Inside a small fan motor, one piece has to line up two ball bearings and hold the stator. Heights are from the lower bearing's outer face.
- Bearings: 3 x 8 x 4 mm, slid in and glued. Only their outer rings, which are 6.8 mm inside at the face, may be touched; the inner rings are pushed towards each other with 4 N.
- A clip on the shaft sits at height 0 and the rotor's boss at 24 mm. At least 2.5 mm below the boss stays free for a spring.
- Stator: bore 10.56 mm, from 8 to 20 mm, glued on.
- A plastic frame is moulded round the outside below 7.7 mm and must not let go.
- 7,500 rpm for five years; 100,000 a year.

Alignment of the two bearings decides their life, so both seats are cut in one chucking from bar, the far one through the bore. C360 brass turns quickly and cleanly, which suits the quantity.

The tube is 21 mm long, which leaves 3 mm for the spring. With a bearing at each end, their centres are 17 mm apart, nearly as wide as the room allows, to resist tilt of the rotor.

Each seat is 8.01 mm in diameter and 4 mm deep, a sliding fit for glue. Between them the bore drops to 6.8 mm. This leaves shoulders 0.6 mm high that bear on the outer rings only and take the 4 N.

The outside is 10.5 mm, which leaves 0.03 mm all round for the stator's glue and a wall of 1.2 mm at the seats. It is knurled where the frame is moulded on. Chamfers of 0.2 mm at both ends lead the bearings in.

The model, in CadQuery:

```python
"""Bearing tube."""

import cadquery as cq

BEARING_D = 8
BEARING_H = 4
TUBE_D = 10.5
TUBE_BORE = 6.8
TUBE_SEAT = BEARING_D + 0.01
TUBE_L = 21
CHAMFER = 0.2

tube = (
    cq.Workplane("XY")
    .circle(TUBE_D / 2)  # knurled inside the frame's sleeve; drawn plain
    .circle(TUBE_BORE / 2)
    .extrude(TUBE_L)
    .faces("<Z").workplane().hole(TUBE_SEAT, BEARING_H)
    .faces(">Z").workplane().hole(TUBE_SEAT, BEARING_H)
    .faces("<Z or >Z").edges().chamfer(CHAMFER)
)

result = tube
```
